This plate is the rigid part of a sterile drape. It lies on a robot's motor deck, and the sterile instrument set is screwed on top. Positions are forward/sideways in mm from the deck's rear dowel.

- Deck: 4 mm dowels at 0/0 and 111/0, standing 5 high; M4 threads at −7/±24 and 135/0 for thumb screws with heads 16 across and 9.6 high.
- The deck's corners, with their radii: −28/±70 (15), −140/±138 (29), −140/±185 (29), −10/±190 (70), 181/±20 (14). Lead grommets, 10 across and 1.5 high, stand on it at −59/±174.
- Six drive shafts, 9.9 across and 7.1 high: 63/±43, 91/±43, −8/±108. Above each floats a coupler with a 15 mm flange. It needs 0.5 mm sideways and must be able to sink to 7.4 above the deck.
- A 2 mm lid is glued on top. The set stands on it, 14 above the deck.
- The set's M4 screws: 16/±36, 29/±143, −10/±57, and one into the front end at 180/0, 6 up. Its 4 mm dowel: 158/0.
- Sensor sockets, 8 mm: −35/±168.
- No screw may open a path through. 25 a year.

With a lid of 2 mm and the set at 14, the plate is 12 mm thick. I mill it from polycarbonate plate, which is tough and can be welded to the drape's film. Seats are cut from both sides.

Each drive has an 11.5 mm hole for the shaft, under a 16 mm seat 4.6 mm deep. The seat gives the 15 mm flange its float, and the lid keeps the coupler in.

The set's upright screws end in threaded inserts in blind holes 9.5 mm deep, so 2.5 mm of plate stays closed below them. The deck's dowel holes go through, but the lid covers them.

The plate's own thumb screws stand in wells 34 mm wide, so fingers can turn them. The floors are 4.2 mm thick, which puts the heads at 13.8 mm, just under the set. As these three holes do pass through, each has a seat for an O-ring under the screw's head, and another below for a ring that keeps the screw in.

The part in OpenSCAD (millimetres):

```openscad
// Drape plate. The sterile set's screws end in its blind inserts.
// The deck's rear dowel is at x = 115, y = 0; x runs forward, and z runs up from the deck's top.
// HEAD_DECK and COUPLER_Z count from 50 mm below that top.

$fn = 96;
eps = 0.01;

HEAD_DECK = [38, 50];
BULKHEAD_X = 87;
STEER_X = [178, 206];
STEER_Y = 43;
DRIVER_AT = [107, 108];
DRIVER_TURN = 24;
DRAPE_PLATE_T = 12;
DRAPE_PLAN = [[BULKHEAD_X + 1, 71, 15], [64, 87, 20], [64, 181, 14], [113, 181, 40], [295, 19.5, 14]];  // x, y, corner radius
DRAPE_DOWELS = [[115, 0], [226, 0]];
COUPLER_D = 15;
COUPLER_HUB = 11;
COUPLER_FLOAT = 0.5;
DRAPE_HOLDS = [[108, -24], [108, 24], [250, 0]];  // the plate's own thumb screws stand in wells
WELL_D = 34;
WELL_FLOOR = 4.2;
INSERT_LEN = 8;
NOSE_EARS = [131, 36];
NOSE_DOWEL = [273, 0];
DRIVER_EARS = [68, -68];
DRIVER_EAR_R = 51;
CLEAR_4 = 4.5;

DECK_HIGH = HEAD_DECK[1];
STEER_MOTORS = [for (s = [-1, 1], x = STEER_X) [x, s * STEER_Y]];
ROLL_MOTORS = [for (s = [-1, 1]) [DRIVER_AT[0], s * DRIVER_AT[1]]];
MOTORS = concat(STEER_MOTORS, ROLL_MOTORS);
NOSE_SCREWS = [for (s = [-1, 1]) [NOSE_EARS[0], s * NOSE_EARS[1]]];
SOCKET_AT = [80, 168];
BLADE = [7.4, 2.5, 1.8];
SLOT_DEEP = BLADE[2] + 0.1;
COUPLER_Z = [59.3, 61.4];

DRIVER_SCREWS = [for (side = [-1, 1], a = DRIVER_EARS)
    [DRIVER_AT[0], side * DRIVER_AT[1]] + polar(DRIVER_EAR_R, a - side * DRIVER_TURN)];
DRAPE_SCREWS = concat(NOSE_SCREWS, DRIVER_SCREWS);
DRAPE_SOCKETS = [for (side = [-1, 1]) [SOCKET_AT[0], side * SOCKET_AT[1]]];
LUG_INSERT = [DRAPE_PLAN[4][0], 0, DRAPE_PLATE_T / 2];
// an O-ring below the well's floor keeps each thumb screw in the plate, and one more under its head seals it
KEEPER = [3.8, 1];
SEAL_SEAT = [6.6, 0.8];

function polar(r, a) = r * [cos(a), sin(a)];

function unit(v) = v / norm(v);

// A closed outline from its half on the +y side.
function mirrored(half) =
    concat(half, [for (k = [len(half) - 1 : -1 : 0]) [half[k][0], -half[k][1], half[k][2]]]);

// The arc that rounds one corner, from the side of the point before it to the side of the next.
function corner_arc(before, here, after, r, steps = 24) =
    let (
        back = unit(before - here),
        ahead = unit(after - here),
        half = acos(back * ahead) / 2,
        centre = here + unit(back + ahead) * r / sin(half),
        start = here + back * r / tan(half) - centre,
        from = atan2(start[1], start[0]),
        sweep = sign(cross(-back, ahead)) * (180 - 2 * half)
    )
    [for (i = [0 : steps]) centre + polar(r, from + sweep * i / steps)];

// A face through the corners [x, y, radius].
module outline(points) {
    n = len(points);
    xy = [for (p = points) [p[0], p[1]]];
    polygon([for (k = [0 : n - 1])
        each corner_arc(xy[(k + n - 1) % n], xy[k], xy[(k + 1) % n], points[k][2])]);
}

// Holes that go down from height z.
module drill(points, d, depth, z = DRAPE_PLATE_T) {
    for (p = points)
        translate([p[0], p[1], z - depth])
            cylinder(d = d, h = depth + eps);
}

// A blind hole along +z with the cone that a twist drill leaves under it.
module pointed_drill(d, depth) {
    rotate_extrude()
        polygon([
            [0, -eps],
            [d / 2, -eps],
            [d / 2, depth],
            [d / 2 - 0.1, depth],
            [0, depth + 0.3 * (d - 0.2)]
        ]);
}

module keeper_seats(points) {
    for (p = points)
        translate([p[0], p[1], -eps])
            cylinder(d = KEEPER[0] + 3 * KEEPER[1], h = 1.5 * KEEPER[1] + eps);
}

difference() {
    linear_extrude(DRAPE_PLATE_T)
        outline(mirrored(DRAPE_PLAN));

    // couplers
    drill(MOTORS, COUPLER_HUB + 0.5, DRAPE_PLATE_T + eps);
    drill(MOTORS, COUPLER_D + 2 * COUPLER_FLOAT, DECK_HIGH + DRAPE_PLATE_T - COUPLER_Z[0] + SLOT_DEEP);

    // blind inserts
    drill(DRAPE_SCREWS, 5, INSERT_LEN + 1.5);
    translate(LUG_INSERT)
        rotate([0, -90, 0])
            pointed_drill(5, INSERT_LEN + 1.5);

    // thumb screws
    drill(DRAPE_HOLDS, WELL_D, DRAPE_PLATE_T - WELL_FLOOR);
    drill(DRAPE_HOLDS, CLEAR_4, WELL_FLOOR + eps, WELL_FLOOR);
    drill(DRAPE_HOLDS, SEAL_SEAT[0], SEAL_SEAT[1], WELL_FLOOR);
    keeper_seats(DRAPE_HOLDS);

    // dowels and sockets
    drill(DRAPE_DOWELS, 4.2, DRAPE_PLATE_T + eps);
    drill(DRAPE_SOCKETS, 8.2, DRAPE_PLATE_T + eps);
    drill([NOSE_DOWEL], 4.1, 5);
}
```
